A robot's column must turn 180° each way and then be stopped within a few degrees, although the stop pin on its turning part comes round to the same place from both sides. Design the swinging piece between pin and buffers, 400 a year. Measured from the column's axis, the pin is 25 mm thick at 186 mm radius, and a shoulder screw, 12 mm thick and 20 mm long under its head, stands at 236 mm. Two buffers, 26 mm across and 20 mm tall, stand 44 mm from that screw, 62° to either side of the line to the axis. The pin's end hangs 4 mm above the face on which all this stands. The turning part sweeps out to 172 mm. The drive can press with 1,400 N m, or 7.5 kN at the pin.

The pin has to push the piece aside from either direction, so it is symmetrical: a tapered bar with an 11 mm radius round the pivot and a 7 mm radius at the nose, 55 mm apart. The nose ends at 174 mm from the column's axis. That covers nearly the whole pin and still clears the turning part.

It swings about 33° each way before a flank meets a buffer, which stops the column some 3° past its half turn. At 19.8 mm thick it turns freely under the screw's head and overlaps the pin by about 16 mm.

At the stop the pin bears about 45 mm along the bar from the pivot and the buffer about 37 mm, so little of the bar is bent. The flank then slants to the pin's path, which raises the 7.5 kN to about 10 kN. 10 kN x 8 mm on a section of 16.6 x 19.8 mm gives about 90 MPa. C45 flat bar takes that; a blow at speed is worse, and the dog is then renewed. It is milled, the 12 mm bore reamed, and the surface blackened.

The model, in OpenSCAD:

```openscad
// Stop dog. The origin lies on the pivot's axis, at the underside; x runs toward the nose and z up.

$fn = 96;

lead_in = 0.5;

hub = 11;     // radius
nose = 7;     // radius
length = 55;  // from the pivot to the nose's centre
thick = 19.8;
pivot = 12;   // diameter, reamed H7

eps = 0.01;

// The band round the hub and the nose.
module dog_outline() {
    hull() {
        circle(r = hub);
        translate([length, 0]) circle(r = nose);
    }
}

// The through bore, with a lead-in at its upper mouth.
module dog_bore() {
    r = pivot / 2;
    rotate_extrude()
        polygon([
            [0, -eps],
            [r, -eps],
            [r, thick - lead_in],
            [r + lead_in + eps, thick + eps],
            [0, thick + eps]
        ]);
}

difference() {
    linear_extrude(height = thick) dog_outline();
    dog_bore();
}
```
